- Closes the service opening on top of a dry hull that works 10 m under water (0.098 MPa from outside).
- Datum: the centre of the opening.
- Seat: a flat frame, 904 x 582 outside and 32 wide, under a 3 mm rubber gasket.
- The frame has 26 M8 threads on a rectangle of 872 x 550: nine along each long side, six along each short side, corners shared.
- Underneath, three steel bars lie across the opening, at 0 and ±220 along it. Each is 490 long, 8 thick and 35 deep, and is joined to the cover.
- It lifts straight up between the two rear lifting shackles. Their bows stand 583.4 apart when centred on their lugs, and each shackle can slide 10 outward.
- Opened on site with hand tools. 30 a year.

Outside pressure presses the cover onto its gasket, so the screws only have to squeeze the rubber. The plate must span between the bars and act as their upper flange.

I take 8 mm S355. In the 200 mm bays at the ends, a strip 1 mm wide sees up to 0.098 × 200² / 8 = 490 N mm, or 46 MPa. Each bar with its share of plate carries 21.6 N/mm over the 518 mm opening. That puts about 175 MPa in the bar's lower edge, half of yield.

The outline follows the frame, 904 x 582 with 8 mm corners, and leaves only 0.7 mm on each side to the shackles' bows when these are centred. So both shackles must be pushed outward before the cover is lifted, which leaves 10.7 mm. The 26 holes are 9 mm, for M8 screws about 110 apart. The plate is a flat laser-cut blank without folds, so the sealing face stays plain.

With its bars and handles the cover weighs about 36 kg, and it lies flush with the frame, so no edge can be gripped. So two handles of 12 mm round steel are welded on top, across the cover at 380 either side of the centre, and two people lift it with about 18 kg each. Each handle has 120 clear between its legs and 50 mm of hand room, enough for a gloved hand.

CAD program (build123d, mm):

```python
"""Lid."""

from build123d import *

CLEAR = {3: 3.4, 4: 4.5, 5: 5.5, 6: 6.6, 8: 9, 10: 11, 12: 13}
LID_L = 904
LID_W = 582
LID_T = 8
COAMING_W = 32
LID_SCREWS = (9, 6)  # along and across
HANDLE_D = 12
HANDLE_W = 120  # clear between the legs
HANDLE_ROOM = 50  # clear under the grip
HANDLE_R = 18  # bend, on the bar's middle line
HANDLE_X = 380
CUT = Mode.SUBTRACT
LID_HOLES = sorted({(round((LID_L - COAMING_W) * (i / (LID_SCREWS[0] - 1) - 0.5), 1), round((LID_W - COAMING_W) * (j / (LID_SCREWS[1] - 1) - 0.5), 1))
                    for i in range(LID_SCREWS[0]) for j in range(LID_SCREWS[1]) if i in (0, LID_SCREWS[0] - 1) or j in (0, LID_SCREWS[1] - 1)})

half, top = (HANDLE_W + HANDLE_D) / 2, HANDLE_ROOM + HANDLE_D / 2
with BuildPart() as handle:  # bent from round bar, and welded on top of the plate
    with BuildLine(Plane.YZ) as path:
        Line((-half, 0), (-half, top - HANDLE_R))
        TangentArc((-half, top - HANDLE_R), (HANDLE_R - half, top), tangent=(0, 1))
        Line((HANDLE_R - half, top), (half - HANDLE_R, top))
        TangentArc((half - HANDLE_R, top), (half, top - HANDLE_R), tangent=(1, 0))
        Line((half, top - HANDLE_R), (half, 0))
    with BuildSketch():
        with Locations((0, -half)):
            Circle(HANDLE_D / 2)
    sweep(path=path.wire())

with BuildPart() as lid:
    with BuildSketch():
        RectangleRounded(LID_L, LID_W, 8)
        with Locations(LID_HOLES):
            Circle(CLEAR[8] / 2, mode=CUT)
    extrude(amount=LID_T)
    with Locations((-HANDLE_X, 0, LID_T), (HANDLE_X, 0, LID_T)):
        add(handle.part)

result = lid.part
```
